This is the turning half of a model helicopter's swashplate: it spins with the rotor at 2,200 rpm, tilts up to 12° and passes the servos' movement on to the blades. Its datum is the centre of tilt. A spherical bearing with a race 16 mm across and 5 mm wide sits centred there and rides on the 8 mm main shaft.

Four link balls stand at 90° in the datum plane, 16.5 mm from the axis. Each is held by an M2 screw pointing inward and has a collar that ends 3 mm inside the ball's centre. Below, a 20 x 27 x 4 mm ball bearing joins this part to the half that doesn't turn; its inner ring lies from 8.5 to 4.5 mm under the datum. Each pitch link pulls or pushes about 10 N. One goes into each of 300 machines a year.

Both bearings must share one axis or the blades will wobble in pitch. So the ring is turned from 6061 bar, with both seats cut in one chucking.

The spherical race is pressed from below into a 15.97 mm bore, up to a lip 0.8 mm thick that leaves a 14.4 mm opening. Below it the part narrows to a spigot of 19.98 mm with a 1.2 mm wall, on which the ball bearing is bonded against a shoulder.

The balls need seats at 16.5 - 3 = 13.5 mm radius. Only those four places need the full radius, so the 6.6 mm thick flange is milled to a square 22.4 mm across flats, with its corners left round under the balls. The M2 threads are 3.4 mm deep. Their drilled holes stop about 0.9 mm short of the pressed race.

CAD program (build123d, mm):

```python
"""Swash inner ring. The ring that turns, with a ball on each corner of its square flange."""

import math
from build123d import *

ON_BASE = (Align.CENTER, Align.CENTER, Align.MIN)


def sin(degrees):
    return math.sin(math.radians(degrees))


def cos(degrees):
    return math.cos(math.radians(degrees))


PITCH = {2: 0.4, 2.5: 0.45, 3: 0.5}
SWASH_BEARING = (20, 27, 4)
CENTRE_BEARING = (8, 16, 5)
BALL_FOOT = 3
PRESS = 0.03
BOND = 0.02
LEAD_IN = 0.3
INNER_R = 16.5
SWASH_D = 30
SWASH_BEARING_Z = -8.5
INNER_FLANGE = 3.3
INNER_FLATS = 22.4
SWASH_BORE = 14.4


def outline(corners, plane=Plane.XY):
    """A closed sketch through corners (u, v), or (u, v, radius) where they are rounded."""
    with BuildSketch(plane) as sketch:
        Polygon(*[corner[:2] for corner in corners], align=None)
        for corner in corners:
            if len(corner) > 2:
                fillet(sketch.vertices().sort_by_distance(corner[:2])[0], corner[2])
    return sketch.sketch


def section(*corners):
    """The half section (radius, z) of a round piece."""
    return outline(corners, Plane.XZ)


def plain(at, along, d, depth):
    return {"at": tuple(at), "along": tuple(along), "d": d, "depth": depth}


def tapped(at, along, size, thread):
    """A thread, drilled three pitches deeper."""
    return {**plain(at, along, size - PITCH[size], thread + 3 * PITCH[size]), "tap": size, "tap_depth": thread}


def drill(holes):
    """Cuts a list of holes into the part that is being built."""
    for hole in holes:
        with Locations(Plane(hole["at"], z_dir=hole["along"])):
            Cylinder(hole.get("ream", hole["d"]) / 2, hole["depth"], align=ON_BASE, mode=Mode.SUBTRACT)
            if "tap" in hole:
                Cylinder(hole["tap"] / 2, hole["tap_depth"], align=ON_BASE, mode=Mode.SUBTRACT)
            if "countersink" in hole:
                Cone(hole["countersink"] / 2, 0, hole["countersink"] / 2, align=ON_BASE, mode=Mode.SUBTRACT)


def round_pattern(radius, count, start=0):
    return [(radius * cos(start + k * 360 / count), radius * sin(start + k * 360 / count)) for k in range(count)]


INNER_RING_HOLES = [tapped((x, y, 0), Vector(-x, -y).normalized(), 2, 3.4) for x, y in round_pattern(INNER_R - BALL_FOOT, 4)]


def inner_ring_section():
    spigot, seat, flange, shoulder = (SWASH_BEARING[0] - BOND) / 2, (CENTRE_BEARING[1] - PRESS) / 2, INNER_R - BALL_FOOT, SWASH_BEARING_Z + SWASH_BEARING[2]
    return section((spigot - 1.2, SWASH_BEARING_Z), (spigot - LEAD_IN, SWASH_BEARING_Z), (spigot, SWASH_BEARING_Z + LEAD_IN), (spigot, shoulder), (spigot + 1, shoulder),
                   (spigot + 1, -INNER_FLANGE), (flange, -INNER_FLANGE), (flange, INNER_FLANGE), (SWASH_BORE / 2, INNER_FLANGE), (SWASH_BORE / 2, CENTRE_BEARING[2] / 2),
                   (seat, CENTRE_BEARING[2] / 2), (seat, -CENTRE_BEARING[2] / 2), (spigot - 1.2, shoulder))


with BuildPart() as inner:
    revolve(inner_ring_section(), Axis.Z)
    Box(INNER_FLATS, INNER_FLATS, SWASH_D, rotation=(0, 0, 45), mode=Mode.INTERSECT)
    drill(INNER_RING_HOLES)

result = inner.part
```
